A 5 mm hardened pin carries two gears in a servo, and each end of it lies in a bush. Both ends use the same piece, so we need 2,400 a year for 1,200 servos.

Datum is the floor of the bush's seat in the aluminium case. The seats are 8 mm H7, one 2.8 mm deep and the other 3.0. The face of a rotating steel gear must run against the bush at 3.3 mm from the floor, clear of the case. At the more heavily loaded end the pin reaches 3.0 mm into the bush from its open face.

The worst load is about 1.3 kN across the pin, for seconds. The pin itself hardly turns, but the gear face rubs all the time, in grease. The pin has to go in by hand.

The bush holds a pin and also serves as a thrust washer, so I want a metal that runs well against hardened steel and cuts cleanly. Brass C360 does both, and the piece is turned and reamed in one chucking, which keeps bore and outside concentric.

Its length is fixed at 3.3 mm. It therefore stands 0.5 mm proud of one seat and 0.3 mm of the other, and the gear touches brass only.

The outside is 8.03 mm, a press fit in the 8 mm seat, with a 0.3 mm chamfer to start it straight. Pressing closes the bore a little, so it is first reamed to only 4.9 mm, then finished in the case to the 5.01 mm drawn, with a bottoming reamer whose lead is 0.3 mm at most, and the pin slides in by hand with little play. A sizing ball won't do here: the seat is blind, and the ball would stop on its floor with only the top 0.8 mm of the bore sized. Taking off the chamfers, about 2.5 mm of pin bears at the worse end: 1300 / (5 x 2.5) is about 100 MPa, acceptable for a nearly still pin.

CAD program (build123d, mm):

```python
"""Bush."""

from build123d import *

LEAD_IN = 0.3
BUSH_D = 8
BUSH_L = 3.3
BUSH_PLAY = 0.01
BUSH_PRESS = 0.03
MID_PIN_D = 5
TOOTH_CHAMFER, QUENCH_R = 0.15, 0.5


def turned(profile, rounded=()):
    """The half section (radius, height) of a round piece; rounded: its corners that get a fillet, none on this bush."""
    with BuildSketch(Plane.XZ) as sketch:
        Polygon(*profile, align=None)
        for corner in rounded:
            fillet(sketch.vertices().sort_by_distance(corner)[0], QUENCH_R)
    return sketch.sketch


def ring_profile(bore, outside, length, inner=TOOTH_CHAMFER, outer=TOOTH_CHAMFER):
    a, b = bore / 2, outside / 2
    return [(a + inner, 0), (b - outer, 0), (b, outer), (b, length - outer), (b - outer, length),
            (a + inner, length), (a, length - inner), (a, inner)]


with BuildPart() as bush:
    revolve(turned(ring_profile(MID_PIN_D + BUSH_PLAY, BUSH_D + BUSH_PRESS, BUSH_L, TOOTH_CHAMFER, LEAD_IN)), Axis.Z)

result = bush.part
```
